- Joins a landing leg to its skid on a spraying drone.
- Datum: where the two tube axes cross at right angles.
- Skid: 20 mm tube that runs straight through and is bonded.
- Leg: 18 mm tube whose end stands 13 mm from the datum. It has a cross hole for an M3 bolt 30 mm from the datum, square to the skid.
- Ground: 13 mm below the skid's axis. Rubber at the skid's ends should touch first.
- Landing load: 200 N upward, 15 degrees off the leg's line.
- The leg must come off for repair.
- Mud, stubble and crop chemicals.
- 32,000 a year.

Two tubes meeting at a right angle need three sockets, which a mould forms with three slides. Glass-filled nylon is stiff and tough enough for knocks.

The skid runs through a barrel 40 mm long. It is 25.4 mm across over its middle, so it clears the ground by 0.3 mm and the rubber touches first. The wall there is about 2.6 mm round a 20.2 mm bore; the 0.2 mm is for adhesive. This bore opens outward by 0.6 degrees either way so that the slides draw, and has a lead-in at each mouth.

The leg's socket is 31 mm deep, from 13 to 44 mm. That depth takes the load's side component, 200 × sin 15° = 52 N, which acts across the skid. Two gussets 2.4 mm thick brace the socket along the skid, where stubble drags on it. Bosses with flat seats 25 mm apart carry the M3 bolt, which lets the leg be replaced. The leg is therefore not bonded, and no adhesive fills its play. With the skid's play and draft its socket would be 18.2 mm across at the floor and 18.2 + 2 × 31 × tan 0.6° = 18.85 mm at the mouth, and the leg would rock by about 1 degree either way. So this socket is moulded 17.2 mm across at its floor, which the draft opens to 17.85 mm at the mouth, and is then bored parallel to 18.1 mm. The 0.1 mm of play over 31 mm lets the leg rock by about 0.2 degrees.

The part in CadQuery (millimetres):

```python
"""Skid tee."""

import math
import cadquery as cq

LEG_D = 18
SKID_D = 20
BOND = 0.2  # play for adhesive at the floor of a socket
LEG_PLAY = 0.1  # the leg is bolted, not bonded
CORE_DRAFT = 0.6
M3_CLEAR = 3.4
LEG_FROM = 13
TEE_BOLT = 30
TEE_SEAT = 12.5
X, Y = cq.Vector(1, 0, 0), cq.Vector(0, 1, 0)


def tan(degrees):
    return math.tan(math.radians(degrees))


def peg(at, way, d, length, draft):
    """A round boss, d across at its root, narrowing by its draft."""
    return cq.Workplane(obj=cq.Solid.makeCone(d / 2, d / 2 - length * tan(draft), length, cq.Vector(at), way))


def socket(way, d, length):
    """A bonded seat for a tube of diameter d, from its floor to a lead-in at its mouth."""
    seat = peg((0, 0, 0), way, d + BOND, length + 1, -CORE_DRAFT)
    lead_in = peg(way * (length - 1), way, d - 0.5 + 2 * length * tan(CORE_DRAFT), 1.2, -30)
    return seat.union(lead_in)


TEE_HALF, TEE_H = 20, 44

tee = (
    cq.Workplane("XY")
    .polyline([
        (-TEE_HALF, 0), (-TEE_HALF, 12.2), (-TEE_HALF + 3, 12.7),
        (TEE_HALF - 3, 12.7), (TEE_HALF, 12.2), (TEE_HALF, 0),
    ])
    .close()
    .revolve(360, (0, 0), (1, 0))
)
upright = (
    cq.Workplane("XZ")
    .polyline([(0, 0), (12, 0), (11.5, TEE_H), (0, TEE_H)])
    .close()
    .revolve(360, (0, 0), (0, 1))
)
gussets = (
    cq.Workplane("XZ")
    .polyline([(-19, 11), (19, 11), (10, 30), (-10, 30)])
    .close()
    .extrude(1.2, both=True, taper=3)
)
tee = tee.union(upright).union(gussets)
for way in (Y, -Y):
    tee = tee.union(peg((0, 0, TEE_BOLT), way, 9, TEE_SEAT, 2))
for way in (X, -X):
    tee = tee.cut(socket(way, SKID_D, TEE_HALF))

# moulded 17.2 across at its floor, then bored parallel
leg_r = (LEG_D + LEG_PLAY) / 2
mouth_r = (LEG_D + 1.2) / 2
leg_bore = (
    cq.Workplane("XZ")
    .polyline([
        (0, LEG_FROM),
        (leg_r, LEG_FROM),
        (leg_r, TEE_H - (mouth_r - leg_r)),
        (mouth_r, TEE_H),  # lead-in
        (0, TEE_H),
    ])
    .close()
    .revolve(360, (0, 0), (0, 1))
)
bolt_hole = (
    cq.Workplane("XZ", origin=(0, 0, TEE_BOLT))
    .circle(M3_CLEAR / 2)
    .extrude(TEE_SEAT, both=True)
)

result = tee.cut(leg_bore).cut(bolt_hole)
```
